- This part gives a thin-walled granulator bowl a solid seat for its removable discharge barrel.
- Datum: the outlet's horizontal axis, with distances from the bowl's vertical axis. The bowl's outside radius is 142.66 mm; its underside lies 36.5 mm below the outlet's axis.
- Barrel: a 61.9 mm spigot from 145.1 to 156 mm, then a 66 mm shoulder. An O-ring sits on the chamfer of the spigot's nose. Two dimples, left and right at 150.5 mm, take M6 dog-point screws.
- A brace on the barrel is held by one M8 screw, parallel to the outlet and 57 mm above it.
- A 49.6 mm plug slides through into the bowl. It draws back 70 mm, clear of the outlet, and must find its way in again.
- A sensor tab needs a flat side 42 mm from the axis, from 30 to 50 mm above it.
- Pull on the plug: 40 N. Wet cleaning; 30 a year.

The bowl's wall is too thin for threads or a socket, so the barrel needs a block of its own, milled from 316L and welded on. Its back is hollowed to the bowl's radius. A rough port of 48 mm goes through pad and wall first, and their joint is welded all round inside it, deeper than the 1 mm a side that the last cut takes off; otherwise the finished bore would open a crevice that holds product. Port, socket and threads are cut to size after welding, so that they line up with the bowl.

- **Outline:** 84 mm wide and 110 mm high, from 36 mm below the axis to 74 mm above. That leaves 5 mm of metal under the socket and reaches past the M8 screw.
- **Socket:** 62 mm in diameter and 11 mm deep, so the barrel's shoulder lands on the face before the spigot bottoms. Its plain corner squeezes the O-ring.
- **Side threads:** between socket and flat side lie 11 mm of metal for each M6 screw.
- **M8 thread:** 10 mm deep with a 12.5 mm core hole. The pad is 13.3 mm thick there, so the hole stays blind only with a flat floor, as drawn, which leaves 0.8 mm. The 2 mm point of a common drill would go through into the bowl's wall, so the hole must be finished with a flat-bottomed drill.
- **Port:** 50 mm, with a 1 mm chamfer at the socket's floor that leads the returning plug in.

The model, in CadQuery:

```python
"""Discharge pad. z runs out along the outlet's axis from the bowl's axis, and x points up."""

import cadquery as cq

COARSE = {8: 1.25}
TAP_DRILL = {8: 6.8}
BOWL_R = 140
BOWL_WALL = 2.66
BOWL_OUT = BOWL_R + BOWL_WALL
PORT_D = 50
SPIGOT_D = 62
PORT_LEAD = 1
SOCKET_FLOOR = 145
PAD_FACE = 156
PAD_W = 84
PAD_SCREW = 150.5
TIE_SCREW_H = 57
TIE_THREAD = 10


def tap(body, size, depth, place):
    """A blind thread, and its core hole two pitches deeper."""
    return (
        body.faces(">Z").workplane(origin=(0, 0, PAD_FACE))
        .pushPoints([place])
        .cboreHole(TAP_DRILL[size], size, depth, depth + 2 * COARSE[size])
    )


def bowl_saddle():
    """The bowl's outside as a solid cylinder, to be cut from the pad's back."""
    return cq.Workplane("YZ", origin=(-100, 0, 0)).circle(BOWL_OUT).extrude(200)


part = (
    cq.Workplane("XY", origin=(0, 0, PAD_FACE))
    .center((74 - 36) / 2, 0)
    .rect(74 + 36, PAD_W)
    .extrude(-24)
    .edges("|Z").fillet(24)
    .cut(bowl_saddle())
)
part = (
    part.faces(">Z").workplane(origin=(0, 0, PAD_FACE))
    .cboreHole(PORT_D, SPIGOT_D, PAD_FACE - SOCKET_FLOOR)
)
part = (
    part.edges(
        cq.selectors.BoxSelector(
            (-PORT_D / 2 - 1, -PORT_D / 2 - 1, SOCKET_FLOOR - 0.1),
            (PORT_D / 2 + 1, PORT_D / 2 + 1, SOCKET_FLOOR + 0.1),
            boundingbox=True,
        )
    )
    .chamfer(PORT_LEAD)
)
part = part.cut(
    cq.Workplane("XZ", origin=(0, 0, PAD_SCREW)).circle(6 / 2).extrude(PAD_W / 2, both=True)  # M6
)
part = tap(part, 8, TIE_THREAD, (TIE_SCREW_H, 0))

result = part
```
